Undriven wheels of a 25 t cart turn on fixed stub axles. The hub between axle and wheel is yours; 80 a year.

All distances run outward from the axle's mounting face. Two tapered roller bearings, 70 x 110 x 25, sit at 59 to 84 and 141 to 166 mm, with their large ends facing away from each other. A seal of 80 x 110 x 10 runs on the axle inside the first. A fixed plate ends at 30 mm.

The wheel's 20 mm web bears at 141 mm. It has a bore of at least 130.01 mm and takes ten M16 x 40 bolts on a 168 circle. Inside the web the rim leaves 220 mm of diameter. A cap with a 109.85 mm spigot, 12 mm long, closes the outer end at 180 mm with four M4 screws on a 120 circle, 7 mm deep.

The wheel carries up to 52 kN at 131 mm, at 20 rpm, in dust.

The wheel's middle lies only 10 mm from its bolting face, so the upright load gives the flange just 52 kN x 10 mm = 0.5 kNm. Side force counts for more: if the tyre scrubs sideways with half its load, 26 kN at its 200 mm radius adds 5.2 kNm. The worst bolt then pulls 4 x 5.7 kNm / (10 x 168 mm) = 14 kN, far under an M16's preload of about 80 kN. At the flange's root, 14 mm further in, that bends a 44 mm share of the rim, 22 thick, to about 55 MPa, which C45 bears easily. A 200 mm flange, 22 thick, is ample and gives the bolts 20 mm of thread.

Between the bearings the bore narrows to 98 mm, and both cups seat against its shoulders. The hub turns under a load that stays still, so a loose cup would creep. The seats are therefore 109.95 mm, 0.05 under the cups. The inner seat runs on to the end at 43 mm and takes the seal too.

Outside, a 129.95 mm pilot centres the wheel. That leaves a 10 mm wall round the outer cup, which just holds the M4 threads for the cap.

It is turned from hollow bar in C45, which wastes less metal than solid bar, and both cup seats are ground in one holding so that the bearings line up.

The part in FreeCAD (millimetres):

```python
"""Idle hub."""

import math

import FreeCAD as App
import Part
from FreeCAD import Vector

CHEEK_X = 94
CHEEK_T = 25
CHEEK_FACE = CHEEK_X + CHEEK_T
WHEEL_W = 180
WHEEL_X = 250
RIM_WEB_AT = 100
WHEEL_PILOT, WHEEL_PCD, WHEEL_BOLTS, HUB_FLANGE_D = 130, 168, 10, 200
RIM_AT = WHEEL_X - WHEEL_W / 2 - CHEEK_FACE
HUB_FACE = RIM_AT + RIM_WEB_AT
BEARING_D = 110
BEARING_W = 25
INNER_BEARING_AT, OUTER_BEARING_AT = 59, HUB_FACE
HUB_FROM, HUB_TO, HUB_D, HUB_FLANGE_T, HUB_WAIST = 43, 180, 140, 22, 98
HUB_CAP_PCD = 120
HUB_CAP_THREAD = (10, 13)
TAP_DRILL = {4: 3.3, 5: 4.2, 6: 5, 8: 6.8, 10: 8.5, 12: 10.2, 16: 14, 24: 21}


def bolt_circle(diameter, count, start=0):
    angles = [math.radians(start + 360 * k / count) for k in range(count)]
    return [(diameter / 2 * math.cos(a), diameter / 2 * math.sin(a)) for a in angles]


HUB_CAP_HOLES = bolt_circle(HUB_CAP_PCD, 4)
WHEEL_HOLES = bolt_circle(WHEEL_PCD, WHEEL_BOLTS, 18)


def stepped(start, *steps):
    """A stepped round about Z: from start, each (diameter, up to)."""
    rounds, z = [], start
    for diameter, to in steps:
        rounds.append(Part.makeCylinder(diameter / 2, to - z, Vector(0, 0, z)))
        z = to
    return rounds[0].multiFuse(rounds[1:]).removeSplitter()


def rims(part, *circles):
    """The round edges about Z at each (diameter, z)."""
    rounds = [e for e in part.Edges if isinstance(e.Curve, Part.Circle)]
    return [e for e in rounds for d, z in circles if abs(2 * e.Curve.Radius - d) < 0.001 and (e.Curve.Center - Vector(0, 0, z)).Length < 0.001]


def at_height(points, z):
    return [Vector(x, y, z) for x, y in points]


PILOT_FIT, CUP_SEAT = WHEEL_PILOT - 0.05, BEARING_D - 0.05  # the hub turns under the load, so the cups sit tight: P7

hub = stepped(HUB_FROM, (HUB_D, HUB_FACE - HUB_FLANGE_T), (HUB_FLANGE_D, HUB_FACE), (PILOT_FIT, HUB_TO))
hub = hub.cut(stepped(HUB_FROM, (CUP_SEAT, INNER_BEARING_AT + BEARING_W), (HUB_WAIST, OUTER_BEARING_AT), (CUP_SEAT, HUB_TO))).removeSplitter()
hub = hub.makeChamfer(1, rims(hub, (CUP_SEAT, HUB_FROM), (CUP_SEAT, HUB_TO), (HUB_D, HUB_FROM), (PILOT_FIT, HUB_TO), (HUB_FLANGE_D, HUB_FACE)))
for p in at_height(WHEEL_HOLES, HUB_FROM):
    hub = hub.cut(Part.makeCylinder(16 / 2, HUB_TO - HUB_FROM, p))
for p in at_height(HUB_CAP_HOLES, HUB_TO):
    hub = hub.cut(Part.makeCylinder(4 / 2, HUB_CAP_THREAD[0], p, Vector(0, 0, -1)))
    hub = hub.cut(Part.makeCylinder(TAP_DRILL[4] / 2, HUB_CAP_THREAD[1], p, Vector(0, 0, -1)))

result = hub.removeSplitter()
Part.show(result)
```
